Two uprights of a gym machine are joined by a bridge with an 8 mm end plate, and each plate is pulled against the side of its upright by two M12 x 30 bolts with 5 mm washers, through 18 mm holes that leave play for lining up. The upright is a box tube, 150 mm across in the bolts' direction, with 3 mm walls that are too thin to thread. Design the piece that gives one bolt its thread. It must end flush with the tube's face, so that the plate lies flat, and the two bolts of a plate together hold a thrust of 1 kN across them. The yearly need is 1,200.

A 3 mm wall holds fewer than two turns of an M12 thread, and clamping a plate against a hollow tube dents it. I pass a 22 mm S235 bar right through the tube and weld it in both walls. The bar props the walls apart under the clamped plate, and two welds 150 mm apart keep it from rocking.

The bar is faced to 150 mm, the full width of the tube. A 1.5 mm chamfer at each end makes a groove for the weld, so the bead can be dressed flush.

One end is drilled and tapped 28 mm deep. The bolt reaches 30 - 8 - 5 = 17 mm into it, about 1.4 diameters. With play in the plate's holes, friction has to hold the thrust: at a coefficient of 0.1, 1 kN needs 10 kN of clamp, or 5 kN a bolt, which an M12 gives easily. Tapping comes after welding, in a jig, so heat and spatter can't spoil the thread and the pair of holes keeps its pitch.

The model, in CadQuery:

```python
"""Mast boss."""

import cadquery as cq

WELD_GROOVE = 1.5
BUSH_D = 22
BUSH_THREAD = 28

length = 150  # width of the upright tube

bush = (
    cq.Workplane("XY")
    .circle(BUSH_D / 2)
    .extrude(length)
    .edges("%CIRCLE")
    .chamfer(WELD_GROOVE)
    .faces(">Z")
    .workplane()
    .hole(12, BUSH_THREAD)
)

result = bush
```
